Your part drives a steering encoder from a fixed steel ring gear with 100 teeth, module 2, 20° pressure angle and a shift of +0.75. The centres are 125 mm apart, and the encoder has to turn 100/22 times per steering turn.

Heights from the underside of the carrying plate: the ring's teeth run from 14 to 25.5 mm. Below them a cam plate, between 9 and 12.5 mm, reaches out to 106.5 mm from the ring's axis and sweeps past. The encoder's shaft is 8 mm in diameter, with a shoulder at 4 mm, a flat at 11 mm and a circlip groove that starts at 21.5 mm.

It transmits only the encoder's friction, but must not slip on the shaft, or the angle is lost. It gets no regular grease. One per module, 400 modules a year.

The ratio asks for 22 teeth. With module 2 and a shift of +0.75, matching the ring's, they run at 125 mm centres.

Acetal runs on steel without regular grease, and the load is tiny, so 6.5 mm of tooth width is enough. The teeth sit from 15 to 21.5 mm above the plate's underside, 2.5 mm over the cam. Below them the part narrows to a 20 mm hub, whose edge passes the cam with 8.5 mm to spare. The total height of 17.5 mm fills the shaft from shoulder to circlip.

A set screw on the shaft's flat stops it from slipping. A thread cut in acetal would creep and loosen, so a 4 mm cross hole in the hub takes a brass M3 insert.

The blank is turned from rod, hobbed and drilled. 400 a year doesn't justify a mould for an accurate gear.

The model, in build123d:

```python
"""Encoder pinion. Origin: the middle of its lower end, which stands on the shaft's shoulder, 4 mm above the plate's underside."""

from math import acos, cos, degrees, hypot, pi, radians, sin, tan
from build123d import *

LEAD = 0.5  # lead-in chamfer
EDGE = 0.3  # broken edge
PRESSURE_ANGLE = 20


def polar(r, angle):
    return (r * cos(radians(angle)), r * sin(radians(angle)))


def spaced(count, start=0):
    return [start + k * 360 / count for k in range(count)]


def tip_d(gear):
    return gear["module"] * (gear["teeth"] + 2 + 2 * gear["shift"])


PINION_TEETH = dict(module=2, teeth=22, shift=0.75, backlash=0.05)
ENCODER_SHAFT_D = 8
IDLER_H = 17.5
IDLER_HUB = (20, 11)
IDLER_SCREW_H = 7
IDLER_INSERT = (3, 4, 4)  # brass, heat-set; it carries the set screw: thread, outside, length
ENCODER_PINION = (
    [(IDLER_HUB[0], 0, LEAD), IDLER_HUB, (tip_d(PINION_TEETH), IDLER_HUB[1], EDGE), (tip_d(PINION_TEETH), IDLER_H, EDGE)],
    [(ENCODER_SHAFT_D, 0, LEAD), (ENCODER_SHAFT_D, IDLER_H, EDGE)])


def chamfered(points):
    """A closed half section as (radius, height), with its chamfers cut."""
    flat = [Vector(p[0] / 2, p[1]) for p in points]
    out = []
    for k, point in enumerate(points):
        near = (flat[k - 1], flat[(k + 1) % len(flat)])
        cut = [flat[k] + (n - flat[k]).normalized() * point[2] for n in near] if len(point) > 2 else [flat[k]]
        out += [(v.X, v.Y) for v in cut if not out or hypot(v.X - out[-1][0], v.Y - out[-1][1]) > 1e-6]
    return out


def closed(outside, bore):
    """Outside and bore of a turned piece as one outline; where there is no bore, it closes on the axis."""
    bottom = [(0, outside[0][1])] if not bore or bore[0][0] == 0 else []
    return chamfered([*outside, *(bore[::-1] or [(0, outside[-1][1])]), *bottom])


def half_section(outside, bore=()):
    return Face(Wire.make_polygon([(r, 0, z) for r, z in closed(outside, bore)]))


def flank(module, teeth, shift, backlash, radius):
    """Half the angle that an involute tooth spans at this radius."""
    alpha = radians(PRESSURE_ANGLE)
    roll = acos(min(1, module * teeth / 2 * cos(alpha) / radius))
    half = (pi / 2 + 2 * shift * tan(alpha) - backlash / module) / teeth
    return degrees(half + tan(alpha) - alpha - tan(roll) + roll)


def gear_face(gear, z, root_d=None, top_d=None):
    """The outline of a spur gear at height z, with a tooth on +x."""
    root = (root_d or tip_d(gear) - 4.5 * gear["module"]) / 2
    tip = (top_d or tip_d(gear) + 0.02) / 2
    foot = max(root, gear["module"] * gear["teeth"] / 2 * cos(radians(PRESSURE_ANGLE)))
    step, edges = 360 / gear["teeth"], []

    def at(radius, middle, side):
        return (*polar(radius, middle + side * flank(**gear, radius=radius)), z)

    for middle in spaced(gear["teeth"]):
        for side in (-1, 1):
            edges.append(Edge.make_three_point_arc(*(at(r, middle, side) for r in (foot, (foot + tip) / 2, tip))))
            if foot > root:
                edges.append(Edge.make_line(at(root, middle, side), at(foot, middle, side)))
        edges.append(Edge.make_three_point_arc(at(tip, middle, -1), (*polar(tip, middle), z), at(tip, middle, 1)))
        edges.append(Edge.make_line(at(root, middle, 1), at(root, middle + step, -1)))
    return Face(Wire.combine(edges)[0])


def cut_teeth(gear, z0, z1):
    gaps = Face(Wire.make_circle(tip_d(gear) / 2 + 1, Plane.XY.offset(z0))) - gear_face(gear, z0)
    extrude(gaps, z1 - z0, dir=(0, 0, 1), mode=Mode.SUBTRACT)


def hole(d, depth):
    Cylinder(d / 2, depth, align=(Align.CENTER, Align.CENTER, Align.MAX), mode=Mode.SUBTRACT)


def seat(d, depth, lead=EDGE):
    """A bore with its lead-in."""
    hole(d, depth)
    Cone(d / 2, d / 2 + lead, lead, align=(Align.CENTER, Align.CENTER, Align.MAX), mode=Mode.SUBTRACT)


with BuildPart() as part:
    revolve(half_section(*ENCODER_PINION), Axis.Z)
    with Locations(Pos(IDLER_HUB[0] / 2, 0, IDLER_SCREW_H) * Rot(0, 90, 0)):
        seat(IDLER_INSERT[1], IDLER_HUB[0] / 2)
    cut_teeth(PINION_TEETH, 0, IDLER_H)

result = part.part
```
